- Screws into a cork and pulls it, then folds under the handle of a pocket corkscrew.
- Datum: its pivot, a 2 mm pin across a 3 mm slot; x along the worm.
- Pull: 450 N along x. Corks are 38 to 54 mm long, in an 18.5 mm bore. The bottle's lip is 24.5 mm from the pivot when pulling starts with the worm fully in; the lever can also start with it 36 mm away.
- A spring with a flat pad presses on the pivot end. The worm must rest shut, 11° off the pad's line, and again after turning 79°, with the pad 2.7 mm from the pivot both times. Between them the pad may lift 0.7 mm.
- Folded, the lever leaves 4.5 mm beside the axis; the handle's butt is 86 mm away.
- The winder takes only plain round wire, and can upset an end from four wire diameters at most.
- Wet with wine. 400 a year.

The winder's limit shapes the pivot end. From 3 mm wire, four diameters make an upset 4.8 mm across and 4.7 mm long, just enough for a tang 4.6 mm square. With a 2.1 mm eye the net section is 6.7 mm²: 67 MPa at 450 N.

The tang is a cam. Its end flat is 2.7 mm from the pivot, and a corner rounded to 0.4 mm touches the pad at the same height when shut. Between the two it lifts the pad 0.68 mm. The shank is ground to 2.9 mm over its first 10 mm, to run in the slot.

The coil has 4.5 right-hand turns at 11.2 mm pitch and is 8.4 mm across, which clears the lever. Its tip is 70 mm from the pivot, 45 mm into a long cork. It would come out 7 mm below a 38 mm cork and drop crumbs into the wine, so there the screwing stops one turn short, 34 mm in. The lip is then 36 mm from the pivot, and the lever still has 41 mm of lift.

The wire is stainless 420, wound soft. The point, tapered over the last 1.5 turns, is cut afterwards, and the worm is then hardened and polished.

CAD program (CadQuery, mm):

```python
"""Worm."""

import cadquery as cq

SLOT = 3
SIDE_PLAY = 0.05  # each side of a tang, kept by a shim while its pin is peened
TANG_T = SLOT - 2 * SIDE_PLAY  # thickness of the tang and the ground shank
WORM_PIN_D = 2
RUN_PLAY = 0.1
WIRE_D, COIL_R, PITCH, TURNS = 3, 2.7, 11.2, 4.5
SHANK_END, LEAD_MID, COIL_START = 10.5, (14.9, -1.1, 1.6), 19.5
POINT = [(1.5, WIRE_D), (1, 2.6), (0.5, 1.9), (0.2, 1.3), (0, 0.3)]  # turns from the tip, diameter
UPSET_D, GROUND_L = 4.8, 10  # the wire's end is upset for the tang, and ground to the slot so far from the pivot
WORM_HEEL, WORM_NECK, WORM_FLAT, WORM_CORNER = 2.7, 1.9, 2.3, 0.4  # the tang, a square cam: behind, ahead of and beside the pivot


def coil_path(start, turns):
    """The centre line of some turns of the right-hand coil, which begin at -Y."""
    plane = cq.Plane(origin=(start, 0, 0), xDir=(0, -1, 0), normal=(1, 0, 0))
    return cq.Wire.makeHelix(PITCH, turns * PITCH, COIL_R).moved(plane.location)


def worm_point():
    """The last turns, which taper to the tip."""
    coil = coil_path(COIL_START + (TURNS - POINT[0][0]) * PITCH, POINT[0][0])
    sections = []
    for turns, d in POINT:
        s = 1 - turns / POINT[0][0]
        spot = coil.positionAt(s)
        plane = cq.Plane(origin=spot, xDir=cq.Vector(0, spot.y, spot.z), normal=coil.tangentAt(s))
        sections.append(cq.Workplane(plane).circle(d / 2).val())
    return cq.Workplane(obj=cq.Solid.sweep_multi(sections, coil, True, True))


def worm_tang():
    return (
        cq.Workplane("XY")
        .box(WORM_HEEL + WORM_NECK, 2 * WORM_FLAT, 2 * UPSET_D)
        .translate(((WORM_NECK - WORM_HEEL) / 2, 0, 0))
        .edges("|Z and <X")
        .fillet(WORM_CORNER)
    )


wound = coil_path(COIL_START, TURNS - POINT[0][0])
coil_start, coil_dir = wound.positionAt(0), wound.tangentAt(0)
lead = cq.Workplane("XY").spline(
    [(SHANK_END, 0, 0), LEAD_MID, coil_start.toTuple()],
    tangents=[(1, 0, 0), coil_dir.toTuple()],
)

shank = cq.Workplane("YZ").circle(WIRE_D / 2).extrude(SHANK_END)
ground = (
    cq.Workplane("XY")
    .pushPoints([(0, 0, TANG_T), (0, 0, -TANG_T)])
    .box(2 * GROUND_L, UPSET_D, TANG_T)
)
pin_hole = cq.Workplane("XY").circle((WORM_PIN_D + RUN_PLAY) / 2).extrude(UPSET_D, both=True)
lead_wire = cq.Workplane("YZ", origin=(SHANK_END, 0, 0)).circle(WIRE_D / 2).sweep(lead)
wound_wire = (
    cq.Workplane(cq.Plane(origin=coil_start, normal=coil_dir))
    .circle(WIRE_D / 2)
    .sweep(cq.Workplane(obj=wound), isFrenet=True)
)

worm = (
    cq.Workplane("YZ")
    .circle(UPSET_D / 2)
    .extrude(UPSET_D, both=True)
    .intersect(worm_tang())
    .union(shank)
    .cut(ground)
    .cut(pin_hole)
    .union(lead_wire)
    .union(wound_wire)
    .union(worm_point())
)

result = worm
```
